- Core of a small solar sail spacecraft. It joins the boom deployer below to the avionics above, and holds four folded sail quadrants, each in a bay open to one side.
- Datum: the deployer's top face and the body's axis; 0° points to a corner rail.
- Deployer: M3 threads at radius 24, at 45° and every 90°; 2 mm dowel at radius 29.5, 135°; central boss 26 across, 1.5 high. Beyond radius 39, screw heads stand 1.9 high.
- Four rails: flats 61.7 from the axis at 0°, 90°, 180° and 270°, with 3 mm pins at heights 18 and 175 that enter 4. An M2 set screw in the web's side holds each pin.
- Avionics plate at height 192: M3 screws at radius 57.8, towards the rails.
- An 8 mm harness tube on the axis.
- Each quadrant: 36 cm³ of film, about 235 cm³ when loosely folded. It is drawn out over the lower edges.
- Load: 1,000 N along the axis at launch.
- Two a year.

The rails, the plate's screws and the four bays all point to a diagonal cross. I mill it from one block of 6061-T6: every bay opens outwards, so a cutter reaches it from the side.

The webs are 10 mm thick at their rims, which gives the rail pins and M3 threads enough metal. Recesses 4 mm deep on both faces leave 2 mm between them. The weakest full section still has over 600 mm², so 1,000 N gives less than 2 MPa there. The stress is highest just above the foot, which bears only from the boss's edge at radius 13 to its own at 33. Over that ring the four webs have 4 × 2 × 20 = 160 mm², which makes about 6 MPa; 6061-T6 yields at about 275 MPa.

A pack lies in 140 mm of height with about 1,690 mm² of section, or 236 cm³, between the floor and a 3 mm rib. The recesses' outer edges slope at 45°. In one bay the two slopes are parallel, so they hold the film lightly and let it slide out.

The foot is 66 mm across. Outside it the webs start 2.5 mm up, clear of the screw heads, and their lower edges are bevelled for the film.

The model, in CadQuery:

```python
"""Bay block. Z = 82 is the deployer's top face, from which the brief's heights are measured; X points to a corner rail."""

import math
import cadquery as cq

Z_DRUM = 82
Z_RAIL = 84.5
Z_BAY = 274
QUARTERS = range(4)
LEAD_IN = 0.3
PITCH = {2: 0.4, 2.5: 0.45, 2.845: 0.635, 3: 0.5, 4: 0.7, 6: 0.75, 8: 0.75}  # 2.845 is #4-40 UNC; M6 and M8 are fine
TAP_DRILL = {2: 1.6, 2.5: 2.05, 2.845: 2.25, 3: 2.5, 4: 3.3, 6: 5.25, 8: 7.25}
CLEARANCE = {2: 2.4, 2.5: 2.9, 2.845: 3.1, 3: 3.4}
SLIP = 2.05


def turned(point, degrees):
    """A point turned about the origin; what follows x and y is kept."""
    c, s = math.cos(math.radians(degrees)), math.sin(math.radians(degrees))
    return (point[0] * c - point[1] * s, point[0] * s + point[1] * c, *point[2:])


def fourfold(points, start=0):
    return [turned(p, start + 90 * k) for k in QUARTERS for p in points]


BOSS_D = 26
Z_BOSS = 83.5
WEB_REACH, WEB_RIM_T, RECESS_X, RECESS_Z = 61.7, 10, 53, (87.5, 265)
WEB_T, RECESS_R = 2, (8.5, 3.5)
PACK_Z = (RECESS_Z[0], 228)
PACK_RIB = 3
FLANK, FLANK_Z = 3, (RECESS_Z[0] + RECESS_R[1], RECESS_Z[1] - RECESS_R[1])  # the recesses' outer edges slope at 45 degrees: two parallel flanks that hold a pack lightly
BEVEL, BEVEL_TIP, BEVEL_FROM = 1, 1.5, 39  # where the film is drawn over an edge
BEVEL_OFF = BEVEL_TIP - BEVEL
FOOT_BEVELS = [(RECESS_X - RECESS_R[1], RECESS_Z[0] + BEVEL_OFF), (WEB_REACH + 2, Z_RAIL - BEVEL_OFF)]  # where each ends
BAY_FOOT_D, BAY_FOOT_SCREWS, BAY_FOOT_DOWEL = 66, fourfold([(24, 0)]), (-29.5, 0)
RAIL_PINS = (100, 257)
RAIL_PIN_D = 3
RAIL_PIN_L = 8
TUBE_D = 8
TUBE_RELIEF = 8.3
TIE_SCREWS = fourfold([(40.9, 40.9)])


def on_top(z, points):
    return [cq.Location((x, y, z)) for x, y in points]


def beneath(z, points):
    return [cq.Location((x, y, z), (180, 0, 0)) for x, y in points]


def facing(way, *points):
    """Places on a face that looks that way."""
    return [cq.Plane(origin=p, normal=way).location for p in points]


def bore(d, depth, lead_in=0.0):
    """A cutter that reaches down from the origin."""
    cutter = cq.Workplane("XY").circle(d / 2).extrude(-depth)
    if lead_in:
        cutter = cutter.union(cq.Workplane(obj=cq.Solid.makeCone(d / 2 + lead_in, d / 2, lead_in, cq.Vector(0, 0, 0), cq.Vector(0, 0, -1))))
    return cutter


def drilled(d, depth):
    """A blind hole that ends in the drill's point."""
    point = cq.Solid.makeCone(d / 2, 0, 0.3 * d, cq.Vector(0, 0, -depth), cq.Vector(0, 0, -1))
    return bore(d, depth).union(cq.Workplane(obj=point))


def tapped(size, depth):
    """A blind thread, drilled two pitches deeper."""
    return bore(size, depth).union(drilled(TAP_DRILL[size], depth + 2 * PITCH[size]))


def reamed(d, depth):
    """A blind pin hole, drilled 0.6 deeper."""
    return bore(d, depth, 0.2).union(drilled(round(d - 0.2, 1), depth + 0.6))


def countersunk(size, depth):
    """For an ISO 10642 head."""
    return bore(CLEARANCE[size], depth, (2.24 * size - CLEARANCE[size]) / 2)


def cut_at(body, places, cutter):
    for place in places:
        body = body.cut(cq.Workplane(obj=cutter.val().moved(place)))
    return body


rim, depth = WEB_RIM_T / 2, (WEB_RIM_T - WEB_T) / 2


def cross(height):
    """The two webs, from the rails' foot up."""
    base = cq.Workplane("XY", origin=(0, 0, Z_RAIL))
    return base.rect(2 * WEB_REACH, WEB_RIM_T).extrude(height).union(base.rect(WEB_RIM_T, 2 * WEB_REACH).extrude(height))


def web_face():
    """One face of the bay block's rims: x along the web, y along the body, and the normal into the web."""
    return cq.Workplane("XZ", origin=(0, rim, 0))


def recess(z0, z1):
    x0, (r0, r1) = rim, RECESS_R
    return (
        web_face()
        .moveTo(x0 + r0, z0)
        .lineTo(RECESS_X - r1, z0)
        .tangentArcPoint((r1, r1))
        .lineTo(RECESS_X, z1 - r1)
        .tangentArcPoint((-r1, r1))
        .lineTo(x0 + r0, z1)
        .tangentArcPoint((-r0, -r0))
        .lineTo(x0, z0 + r0)
        .tangentArcPoint((r0, -r0))
        .close()
        .extrude(depth)
    )


def bevel_cutter(centre, travel, r, deep, angle=0):
    """The sweep of a 45 degree cutter, of radius r at the web's face."""
    tip = r - deep
    return (
        web_face()
        .pushPoints([centre])
        .slot2D(travel + 2 * r, 2 * r, angle)
        .workplane(offset=deep)
        .pushPoints([centre])
        .slot2D(travel + 2 * tip, 2 * tip, angle)
        .loft(ruled=True)
    )


def flank():
    return bevel_cutter((RECESS_X - BEVEL_OFF, sum(FLANK_Z) / 2), FLANK_Z[1] - FLANK_Z[0], FLANK + BEVEL_OFF, FLANK + BEVEL_OFF - 0.1, 90)


def foot_bevel(x, z):
    return bevel_cutter(((BEVEL_FROM + x) / 2, z), x - BEVEL_FROM, BEVEL_TIP, BEVEL_TIP - 0.3)


floor_t = RECESS_Z[0] + RECESS_R[0] - Z_RAIL
floor = (
    cq.Workplane("XY", origin=(0, 0, Z_RAIL))
    .circle(BAY_FOOT_D / 2)
    .extrude(floor_t)
    .union(cross(floor_t))
    .edges("|Z")
    .edges(cq.selectors.BoxSelector((-40, -40, Z_DRUM), (40, 40, Z_BAY)))  # where the webs meet the round foot
    .fillet(3.5)
)
block = (
    cross(Z_BAY - Z_RAIL)
    .union(floor)
    .union(cq.Workplane("XY", origin=(0, 0, Z_DRUM)).circle(BAY_FOOT_D / 2).extrude(Z_RAIL - Z_DRUM))
)

bay = (
    web_face()
    .moveTo(rim, Z_BAY)
    .lineTo(rim, RECESS_Z[0] + RECESS_R[0])
    .tangentArcPoint((RECESS_R[0], -RECESS_R[0]))
    .lineTo(70, RECESS_Z[0])
    .lineTo(70, Z_BAY)
    .close()
    .extrude(-40)
)
cutters = [bay, recess(*PACK_Z), recess(PACK_Z[1] + PACK_RIB, RECESS_Z[1]), flank()]
cutters += [foot_bevel(*end) for end in FOOT_BEVELS]
for cutter in cutters:
    for side in (cutter, cutter.mirror("XZ")):
        for k in QUARTERS:
            block = block.cut(side.rotate((0, 0, 0), (0, 0, 1), 90 * k))

block = block.cut(
    cq.Workplane("XY", origin=(0, 0, Z_RAIL))
    .pushPoints(fourfold([(WEB_REACH + BEVEL_OFF, rim), (WEB_REACH + BEVEL_OFF, -rim)]))
    .polygon(4, 2 * BEVEL_TIP)
    .extrude(Z_BAY - Z_RAIL)
)

block = cut_at(block, beneath(Z_DRUM, [(0, 0)]), bore(BOSS_D, Z_BOSS - Z_DRUM + 0.2, LEAD_IN))
block = cut_at(block, beneath(Z_DRUM, [(0, 0)]), bore(TUBE_D + 0.1, Z_BAY - Z_DRUM))
block = cut_at(block, on_top(Z_BAY, [(0, 0)]), drilled(TUBE_RELIEF, (Z_BAY - Z_DRUM) / 2))
block = cut_at(block, on_top(RECESS_Z[0], [turned(p, -45) for p in BAY_FOOT_SCREWS]), countersunk(3, RECESS_Z[0] - Z_DRUM))
block = cut_at(block, beneath(Z_DRUM, [turned(BAY_FOOT_DOWEL, -45)]), bore(SLIP, RECESS_Z[0] - Z_DRUM, 0.2))
block = cut_at(block, on_top(Z_BAY, [turned(p, -45) for p in TIE_SCREWS]), tapped(3, 7))
for k in QUARTERS:
    pins = facing(turned((1, 0, 0), 90 * k), *[turned((WEB_REACH, 0, z), 90 * k) for z in RAIL_PINS])
    block = cut_at(block, pins, reamed(RAIL_PIN_D + 0.02, RAIL_PIN_L / 2 + 0.3))
    vents = facing(turned((0, 1, 0), 90 * k), *[turned((WEB_REACH - 2.2, rim, z), 90 * k) for z in RAIL_PINS])
    block = cut_at(block, vents, bore(2, rim - 0.8))

result = block
```
